This plate carries a two-armed tabletop robot and its electrics, and is bolted to a table. We need 60 a year. Positions are x (rearward), y in mm.

- Column: 80 mm square, centred at (20, 0). M6 threads at x 0, 20, 40, y ±35. Two 5 mm dowels, 6 mm proud, at (-15, 0), (55, 0).
- Hood: walls at x -110 and 215; M4 nuts at (-96, ±135), (201, ±135).
- Side trims: 4.2 mm tapping screws at (-84, ±171), (202, ±170).
- Electrics, M4 from above: (-45.5, -160), (169.5, -160), (-80, 116), (132, 116), (-66, ±55.5), x -26 and 46 at y -64, -92, -120, (64, -66), (176, -66), (110, ±35), (156, ±35), (67, -114), (173, -114), (168, 51), (168, 157). Earth: (186, ±20).

The column brings 150 N m forward. Footprint limit: 450 x 450 mm. The table is drilled to suit.

Everything stands on one face, and the table closes off the other, so screws from below must have sunk heads. I mill the plate from 15 mm 6061, 375 x 400 mm.

The thickness follows from the screws. M6 heads sink 6.5 mm and leave 8.5 mm under the column. The shells' screws sink 10 mm and leave 5. The 24 M4 threads from above are 9.5 mm deep and stay blind, so no screw reaches the table.

Tipping about the column's front face, 150 N m puts about 0.8 kN on each rear M6, far below its preload.

Four 11 mm holes for M10 lie at x -122 and 227, y ±180. A 16 mm bolt head there stays clear of the hood's walls, so the robot can be bolted down with its hood on. Two reamed 8 mm holes at the same x, on the centre line, let it return to its place. The column's dowel holes are 0.04 mm over size, so it drops on without force.

CAD program (build123d, mm):

```python
"""Base plate."""

import math
from dataclasses import dataclass
from build123d import *

SHOULDER_Z = 430
CLEAR = {2.5: 2.9, 3: 3.4, 4: 4.5, 5: 5.5, 6: 6.6, 8: 9, 10: 11}
SINK = {2.5: 5, 3: 6, 4: 7.5, 5: 9, 6: 11}
PITCH = {2: 0.4, 2.5: 0.45, 3: 0.5, 4: 0.7, 5: 0.8, 6: 1, 8: 1.25}
TAP_DRILL = {2.5: 2.05, 3: 2.5, 4: 3.3, 5: 4.2, 6: 5, 8: 6.8}
DOWEL_PLAY = 0.04
PLATE_X, PLATE_W, PLATE_T, PLATE_CORNER, PLATE_EDGE, PLATE_SINK = (-135, 240), 400, 15, 12, 0.5, 6.5
FOOT_HOLES = [(x, y) for x in (-122, 227) for y in (-180, 180)]
FOOT_DOWELS = [(-122, 0), (227, 0)]
HOOD_LINE = ((-110, 225, 62), (102, 340, 18), (128, 322, 20), (215, 165, 40))  # corners: x, z, radius
HOOD_FEET = [(x, y) for x in (HOOD_LINE[0][0] + 14, HOOD_LINE[-1][0] - 14) for y in (-135, 135)]
TRIM_FEET = ((-84, 171), (202, 170))
COLUMN_X = 20
COLUMN_W = 80
COLUMN_WALL = 10
COLUMN_BOLT_STEP = 20
COLUMN_DOWEL = 5
BLOCK_H = 88
BLOCK_Z = SHOULDER_Z - BLOCK_H / 2
UNITS = {"Power supply 48 V": (203, 41, 140, [(62, -160, 0)]), "Controller": (200, 104, 55, [(26, 116, 0)]), "Power supply 24 V": (99, 30, 82, [(-66, 0, 90)]),
         "Arm breaker": (60, 27, 70, [(10, -92, 0), (10, -64, 0)]), "Fuse terminals": (60, 25, 50, [(10, -120, 0)]), "Safety relay": (100, 45, 110, [(120, -66, 180)]),
         "Contactor": (58, 45, 75, [(156, 0, 90), (110, 0, 90)]), "Braking shunt": (94, 41, 35, [(120, -114, 0), (168, 104, 90)])}
TAB = 12
EARTH_AT = [(186, -20), (186, 20)]


def broken(corners):
    """An outline (r, z) in which a corner (r, z, c) is chamfered by c."""
    out = []
    for k, (r, z, *c) in enumerate(corners):
        for other in (corners[k - 1], corners[(k + 1) % len(corners)]) if c else ():
            run = math.dist(other[:2], (r, z))
            out.append((r + (other[0] - r) * c[0] / run, z + (other[1] - z) * c[0] / run))
        out += [] if c else [(r, z)]
    return out


def half_section(corners, at=Plane.XY):
    """The sketch that is revolved about the z of that plane."""
    return at * Face(Wire.make_polygon([(r, 0, z) for r, z in broken(corners)]))


@dataclass(frozen=True)
class Holes:
    """Holes that start in a plane and run against its z. kind: drill, flat (a counterbore), ream, tap, or sunk (drilled and countersunk)."""
    at: Plane
    spots: list
    d: float
    depth: float
    kind: str = "drill"
    through: bool = True
    head: float = 0

    @property
    def drilled(self):
        """A blind hole is drilled deeper than it is tapped or reamed."""
        return self.depth + (0 if self.through else 3 * PITCH[self.d] if self.kind == "tap" else 0.6 if self.kind == "ream" else 0)

    @property
    def core(self):
        return TAP_DRILL[self.d] if self.kind == "tap" else round(self.d - 0.2, 1) if self.kind == "ream" else self.d

    def section(self):
        r, top = self.d / 2, [(0, 0), (self.d / 2, 0)]
        if self.kind == "sunk":
            top = [(0, 0.5), (self.head / 2 + 0.5, 0.5), (r, r - self.head / 2)]
        step = [(self.core / 2, -self.depth), (self.core / 2, -self.drilled)] if self.drilled > self.depth else []
        return [*top, (r, -self.depth), *step, (0, -self.drilled)]

    def threads(self):
        ends = lambda x, y, z: [round(v, 3) for v in self.at.from_local_coords((x, y, z))]
        return [{"male": False, "d": self.d, "pitch": PITCH[self.d], "from": ends(x, y, 0), "to": ends(x, y, -self.depth)} for x, y in self.spots if self.kind == "tap"]


def cutters(holes):
    """What these holes take away."""
    return [h.at.location * Pos(x, y) * Solid.revolve(half_section(h.section()), 360, Axis.Z) for h in holes for x, y in h.spots]


def upward(z):
    return Plane.XY.offset(z)


def downward(z):
    """A face that looks down. Its y is the piece's -y."""
    return Plane((0, 0, z), x_dir=(1, 0, 0), z_dir=(0, 0, -1))


COLUMN_SPOTS = [(COLUMN_X + k * COLUMN_BOLT_STEP, way * (COLUMN_W - COLUMN_WALL) / 2) for k in (-1, 0, 1) for way in (-1, 1)]
COLUMN_DOWELS = [(COLUMN_X + way * (COLUMN_W - COLUMN_WALL) / 2, 0) for way in (-1, 1)]
SHELL_FEET = HOOD_FEET + [(x, way * y) for way in (-1, 1) for x, y in TRIM_FEET]


def unit_places(name):
    return [Pos(x, y, PLATE_T) * Rot(0, 0, turn) for x, y, turn in UNITS[name][3]]


def unit_spots(name):
    reach = UNITS[name][0] / 2 + TAB / 2
    return [tuple(round(v, 2) for v in (place * Pos(way * reach, 0)).position)[:2] for place in unit_places(name) for way in (-1, 1)]


def plate_holes():
    """From above, and from below."""
    top, under = upward(PLATE_T), lambda spots: [(x, -y) for x, y in spots]
    return ([Holes(top, FOOT_HOLES, CLEAR[10], PLATE_T), Holes(top, FOOT_DOWELS, 8, PLATE_T, "ream"), Holes(top, COLUMN_SPOTS, CLEAR[6], PLATE_T), Holes(top, SHELL_FEET, CLEAR[4], PLATE_T),
             PLATE_PIN_HOLES, Holes(top, [*EARTH_AT, *(q for name in UNITS for q in unit_spots(name))], 4, 9.5, "tap", False)],
            [Holes(downward(0), under(COLUMN_SPOTS), SINK[6], PLATE_SINK, "flat", False), Holes(downward(0), under(SHELL_FEET), 9, 10, "flat", False)])


def column_dowel_holes(top, foot, d, deep):
    """In a face that looks up at the height top, and in one that looks down at the height foot."""
    return [Holes(upward(top), COLUMN_DOWELS, d, deep, "ream", False), Holes(downward(foot), [(x, -y) for x, y in COLUMN_DOWELS], d, deep, "ream", False)]


PLATE_PIN_HOLES, BLOCK_PIN_HOLES = column_dowel_holes(PLATE_T, BLOCK_Z, COLUMN_DOWEL + DOWEL_PLAY, 6.5)
UP = (0, 0, 1)


def heading(frame, v=UP):
    return [round(c, 6) for c in ((frame * Pos(*v)).position - frame.position).normalized()]


def step(names, frame, way=UP, travel=30):
    return {"put": names, "from": heading(frame, way), "travel": travel}


with BuildPart() as plate:
    with BuildSketch():
        with Locations((sum(PLATE_X) / 2, 0)):
            RectangleRounded(PLATE_X[1] - PLATE_X[0], PLATE_W, PLATE_CORNER)
    extrude(amount=PLATE_T)
    chamfer(plate.faces().filter_by(Axis.Z).edges(), PLATE_EDGE)
    for holes in plate_holes():
        add(cutters(holes), mode=Mode.SUBTRACT)

result = plate.part
```
